- Joins a drone's cruise motor housing to the carbon tube that carries it, and guides the motor's cooling air.
- Distances run aft from the housing's rear edge.
- Housing: 66 mm outside, 63 mm bore, with four 3.4 mm holes for M3 screws 9 mm ahead of that edge.
- Carbon tube: 60 mm outside, 58 mm bore, front end at 75 mm.
- The motor's can ends at 49 mm. It measures 47 mm over its fins, and three thick wires run from it into the tube.
- Air enters ahead of the motor through eight 9 mm holes and must get out again. The battery pod hangs below.
- Peak motor torque 2.5 N·m. The motor must come out for service.
- 60 a year, in rain and dust.

Two round bores of different size need joining in line, so this is a turned part. I use 6061-T6, since it must also hold threads. It is anodised all over, because bare aluminium corrodes against carbon in the rain, and painted only on the outside between the two ends. A coat of paint adds about 0.1 mm to a diameter: the register, with 0.06 mm of clearance, would no longer go in, and the glue at the back would hold only the paint.

At the back a 57.8 mm spigot, 22 mm long, is glued into the tube. At the front a 62.94 mm register slides 16 mm into the housing and takes four M3 screws. There the wall is 3 mm for the threads. Torque puts only about 20 N on each screw: 2.5 N·m / 32 mm / 4. Between the two ends the outside matches the tube at 60 mm and the wall drops to 1.5 mm.

The 57 mm bore leaves 5 mm round the fins, so the air runs along the can. It leaves through three 16 mm holes at 60 mm, just behind the motor and on the upper side, away from the batteries. They total 603 mm² against 509 mm² at the inlet, so the outlet doesn't throttle the flow. The wires pass through the 55 mm bore behind.

Rain that gets in drains through an 8 mm hole in the bottom at 66 mm. Without it, water would run aft with the nose up, over the 1 mm lip at 71 mm and into the tube. A 4 mm hole is too small: a drop can bridge it until the water stands about 4 mm deep, well above the lip. About 8% of the air leaves by the drain too, thinned by the airstream before it reaches the pod.

The part in CadQuery (millimetres):

```python
"""Nose sleeve. Leads the cooling air along the motor's can, and lets it out on top behind it.
Z runs forward along the axis and Y up; the housing's rear edge is at Z = -86."""

import math
import cadquery as cq

NOSE_TUBE_D = 60
NOSE_TUBE = (-345, 85)
NOSE_PLATE_Y = -506
HOUSING_D = 66
HOUSING_SCREWS = -77
HOUSING_END = -86
OUTLET_AT = -146
OUTLET_D = 16
OUTLET_ANGLES = (50, 90, 130)
DRAIN_AT, DRAIN_D = -152, 8  # just ahead of the lip; a drop can bridge a much smaller hole


def bore(d, z, angle):
    """A round cutter from the axis out through the wall."""
    a = math.radians(angle)
    plane = cq.Plane(origin=(0, 0, z), xDir=(0, 0, 1), normal=(math.cos(a), math.sin(a), 0))
    return cq.Workplane(plane).circle(d / 2).extrude(HOUSING_D)


def turned(*profile):
    """Revolves a profile of (diameter, z) about Z."""
    return cq.Workplane("XZ").polyline([(d / 2, z) for d, z in profile]).close().revolve(360, (0, 0, 0), (0, 1, 0))


TUBE_END = NOSE_PLATE_Y - NOSE_TUBE[0]  # Z of the carbon tube's front end

d, spigot, front = HOUSING_D - 3.06, NOSE_TUBE_D - 2.2, HOUSING_END + 16
part = turned((55, TUBE_END - 22), (spigot - 1, TUBE_END - 22), (spigot, TUBE_END - 21), (spigot, TUBE_END), (NOSE_TUBE_D, TUBE_END), (NOSE_TUBE_D, HOUSING_END - 4), (d, HOUSING_END),
              (d, front - 0.5), (d - 1, front), (57, front), (57, TUBE_END + 4), (55, TUBE_END + 2))
for angle in (0, 90, 180, 270):
    part = part.cut(bore(3, HOUSING_SCREWS, angle))  # M3
for angle in OUTLET_ANGLES:
    part = part.cut(bore(OUTLET_D, OUTLET_AT, angle))
part = part.cut(bore(DRAIN_D, DRAIN_AT, -90))  # drain

result = part
```
